This is the lower half of the sealed housing that keeps a pool cleaner's motors, battery and electronics dry under 3 m of water, 0.3 bar from outside; 50,000 a year. With the pod's axis and the underside of its lid as zero (mm, Z up), the lid is 180 across, with twelve 3.3 mm screw holes at radius 82. Its spigot, 71.7 in radius, reaches 4 down into the tub and has a notch toward +X, 3.1 wide at its narrowest, for a key that sets which way round the lid goes. The tub passes a filter bore of radius 75.5 and presses a sponge ring, radius 86 to 91, down onto the filter at z −11, squeezing it from 5 to 3.3. It holds a battery of 68 × 56 × 19 with 3 mm pads, and a board carrier on screws at (±41, ±22), z −30.5. Motors 36 across hang at (13, 49) and (−13, −49) down to z −56. Reached from below are an M19 switch at (52, 0), an M12 socket at (−52, 0) with a cap tethered at (−56, −20), and M3 electrodes at (−26, 58) and (−50, 38). Their flanges are 25, 19 and 7.5 across; the socket's flange and the cap are each 2 thick.

Pressure on the floor decides this part. A plain 3 mm disc of 71 mm radius would bow about 2 mm at 0.3 bar even if clamped at its edge, so ribs 7 mm high cross it; they also fence in the battery.

It is moulded in PC-ABS, which is tough and holds its shape for sealing. The flange has a groove of 3.2 × 1.9 mm for a 2.5 mm O-ring, squeezed by 24%, with the twelve screws outside the ring, where a leak at a thread does no harm. A skirt under the flange's rim presses on the sponge.

The board's pillars are cored from both ends up to a closed web, which avoids thick sections without making a hole. Switch, socket and electrodes each get a round recess for an O-ring, cut shallower than its cord, which squeezes the ring by about a quarter, and narrower than the flange, so their flanges bear hard on the floor. All of it draws along Z.

The part in CadQuery (millimetres):

```python
"""Pod tub. Z is up, and X and Y are the brief's; the underside of the lid, the brief's zero, lies at z = POD_Z = 119."""

from math import cos, radians, sin, sqrt, tan
import cadquery as cq

WALL = 2.5
THIN_WALL = 2
DRAFT = 1
LEAST_DRAFT = 0.6
PLAY = 0.3  # running and slip fits between mouldings
LEAD_IN = 0.5
SMALL_PILOT = 2.3
SMALL_BOSS = 6.5
M3_CLEAR = 3.4
SCREW_GLAND = (6, 0.75)
TONGUE_Z = 106
FILTER_T = 2
POD_SEAL, POD_SEAL_SQUEEZE, SKIRT_W = (86, 91, 5), 1.7, 3.6  # soft EPDM sponge, ASTM D1056 2A0; squeezed by a third between the pod's skirt and the filter, it pushes back with 30 N
POD_Z, POD_FLOOR_Z, POD_R, POD_WALL, FLANGE_R = 119, 55, 72, 3, 90
POD_SCREWS, POD_SCREW_R = 12, 82
POD_RING, POD_GROOVE = (148, 2.5), (3.2, 1.9)
KEY_W = 4
SWITCH, SOCKET, CAP_SCREW = (52, 0), (-52, 0), (-56, -20)
ELECTRODES = ((-26, 58, 200), (-50, 38, 20))  # x, y, and an angle for the wiring that this part doesn't use
SWITCH_THREAD, SOCKET_THREAD = 19, 12  # M19 x 1 and M12 x 1 panel parts
GASKET_GLAND = (1.9, 1.15)
SOCKET_FLANGE = (19, 2)
BATTERY = (68, 56, 19)
PAD = (56, 44, 3)
PAD_SQUEEZE = 1
PILLAR_PILOT_L = 10
PILLAR_CORE_D = 6
BOARD_SCREW = (41, 22)
BOARD_LIFT = 7.5
FILTER_TOP = TONGUE_Z + FILTER_T
SKIRT_Z = FILTER_TOP + POD_SEAL[2] - POD_SEAL_SQUEEZE
POD_FLOOR = POD_FLOOR_Z + POD_WALL
CAP_Z = POD_FLOOR_Z - SOCKET_FLANGE[1]
TETHER_Z = CAP_Z - THIN_WALL - PLAY
BATTERY_Z = POD_FLOOR + PAD[2] - PAD_SQUEEZE
CARRIER_Z = BATTERY_Z + BATTERY[2] + PAD[2] - PAD_SQUEEZE
BOARD_Z = CARRIER_Z + WALL + BOARD_LIFT
PILLAR_Z = BOARD_Z - WALL


def slope(angle):
    return tan(radians(angle))


def polar(r, angle):
    return r * cos(radians(angle)), r * sin(radians(angle))


def four(x, y):
    return [(x, y), (-x, y), (-x, -y), (x, -y)]


def two(x, y):
    return [(x, y), (-x, -y)]


def placed(shape, points):
    """Copies of the shape, one at each point."""
    return cq.Workplane("XY").pushPoints(points).eachpoint(lambda loc: shape.moved(loc))


def post(d, tip, root, draft=DRAFT):
    """A drafted boss or core pin along Z, d across at its tip."""
    (z0, r0), (z1, r1) = sorted([(tip, d / 2), (root, d / 2 + abs(root - tip) * slope(draft))])
    return cq.Solid.makeCone(r0, r1, z1 - z0, cq.Vector(0, 0, z0))


def pilot(d, mouth, end, draft=LEAST_DRAFT):
    """A cored hole, d across a little way in, with a lead-in at its mouth."""
    lead = mouth + (0.3 if end > mouth else -0.3)
    return turned([(0, mouth), (d / 2 + 0.3, mouth), (d / 2, lead), (d / 2 - abs(end - lead) * slope(draft), end), (0, end)]).val()


def pad(x, y, tip, root, draft=DRAFT):
    """A drafted rib or block, x by y at its tip."""
    grow = abs(root - tip) * slope(draft)
    return (
        cq.Workplane("XY", origin=(0, 0, root))
        .rect(x + 2 * grow, y + 2 * grow)
        .workplane(offset=tip - root)
        .rect(x, y)
        .loft(ruled=True)
        .val()
    )


def turned(points):
    return cq.Workplane("XZ").polyline(points).close().revolve(360, (0, 0, 0), (0, 1, 0))


def pod_screws():
    return [polar(POD_SCREW_R, k * 360 / POD_SCREWS) for k in range(POD_SCREWS)]


def pod_r(z):
    return POD_R - (POD_Z - z) * slope(DRAFT)


def make_pod_tub():
    under, groove = POD_Z - POD_WALL, sum(POD_RING) / 2
    fence = BATTERY[0] / 2 + PLAY + THIN_WALL / 2, BATTERY[1] / 2 + PLAY + THIN_WALL / 2
    groove_in, groove_out = groove - POD_GROOVE[0] / 2, groove + POD_GROOVE[0] / 2
    tub = turned([
        (0, POD_FLOOR_Z), (pod_r(POD_FLOOR_Z) + POD_WALL, POD_FLOOR_Z), (pod_r(under - 2.5) + POD_WALL, under - 2.5), (groove + 2, under - 1.5), (groove + 3, under),
        (FLANGE_R - SKIRT_W - 0.2, under), (FLANGE_R - SKIRT_W - 0.1, SKIRT_Z), (FLANGE_R - 0.1, SKIRT_Z), (FLANGE_R, POD_Z),
        (groove_out, POD_Z), (groove_out, POD_Z - POD_GROOVE[1]), (groove_in, POD_Z - POD_GROOVE[1]), (groove_in, POD_Z),
        (POD_R + PLAY, POD_Z), (POD_R, POD_Z - LEAD_IN), (pod_r(POD_FLOOR), POD_FLOOR), (0, POD_FLOOR),
    ])
    tub = tub.edges(cq.selectors.NearestToPointSelector((0, 0, POD_FLOOR_Z))).fillet(POD_WALL + 2)
    tub = tub.edges(cq.selectors.NearestToPointSelector((0, 0, POD_FLOOR))).fillet(2.5)

    tub = tub.union(placed(post(SMALL_BOSS, FILTER_TOP + 1, under), pod_screws()))
    tub = tub.cut(placed(pilot(SMALL_PILOT, POD_Z, FILTER_TOP + 3), pod_screws()))

    # key for the lid
    key = placed(pad(3, KEY_W - 1.5, POD_Z - 1, POD_FLOOR - 0.5, draft=LEAST_DRAFT), [(POD_R - 1, 0)])
    tub = tub.union(key.intersect(cq.Workplane(obj=post(2 * pod_r(POD_FLOOR) + 2, POD_FLOOR - 1, POD_Z))))

    # ribs that stiffen the floor and fence in the battery
    rib_l = 2 * sqrt((pod_r(POD_FLOOR) + 1.2) ** 2 - fence[1] ** 2)
    tub = tub.union(placed(pad(rib_l, THIN_WALL - 0.3, POD_FLOOR + 7, POD_FLOOR), two(0, fence[1])))
    tub = tub.union(placed(pad(THIN_WALL - 0.3, 2 * fence[1], POD_FLOOR + 7, POD_FLOOR), two(fence[0], 0)))

    web = PILLAR_Z - PILLAR_PILOT_L  # each pillar is cored from both ends, up to a web that keeps the water out
    pillars = four(*BOARD_SCREW)
    tub = tub.union(placed(post(PILLAR_CORE_D + 2 * THIN_WALL, web - 1, POD_FLOOR, LEAST_DRAFT), pillars))
    tub = tub.union(placed(post(SMALL_BOSS, PILLAR_Z, web - 1, LEAST_DRAFT), pillars))
    tub = tub.cut(placed(pilot(SMALL_PILOT, PILLAR_Z, web), pillars))
    tub = tub.cut(placed(post(PILLAR_CORE_D, web - POD_WALL, POD_FLOOR_Z, LEAST_DRAFT), pillars))

    tub = tub.union(placed(post(SMALL_BOSS, TETHER_Z, POD_FLOOR_Z), [CAP_SCREW]))
    tub = tub.union(placed(post(SMALL_BOSS, TETHER_Z + 12, POD_FLOOR), [CAP_SCREW]))
    tub = tub.cut(placed(pilot(SMALL_PILOT, TETHER_Z, TETHER_Z + 9.5), [CAP_SCREW]))

    floor = cq.Workplane("XY", origin=(0, 0, POD_FLOOR_Z))
    electrodes = [(x, y) for x, y, _ in ELECTRODES]
    tub = tub.cut(floor.pushPoints(electrodes).circle(SCREW_GLAND[0] / 2).extrude(SCREW_GLAND[1]))
    tub = tub.cut(floor.pushPoints(electrodes).circle(M3_CLEAR / 2).extrude(POD_WALL))
    for at, d in ((SWITCH, SWITCH_THREAD), (SOCKET, SOCKET_THREAD)):
        tub = tub.cut(floor.pushPoints([at]).circle(d / 2 + GASKET_GLAND[0]).extrude(GASKET_GLAND[1]))
        tub = tub.cut(floor.pushPoints([at]).circle(d / 2 + 0.1).extrude(POD_WALL))
    return tub


result = make_pod_tub()
```
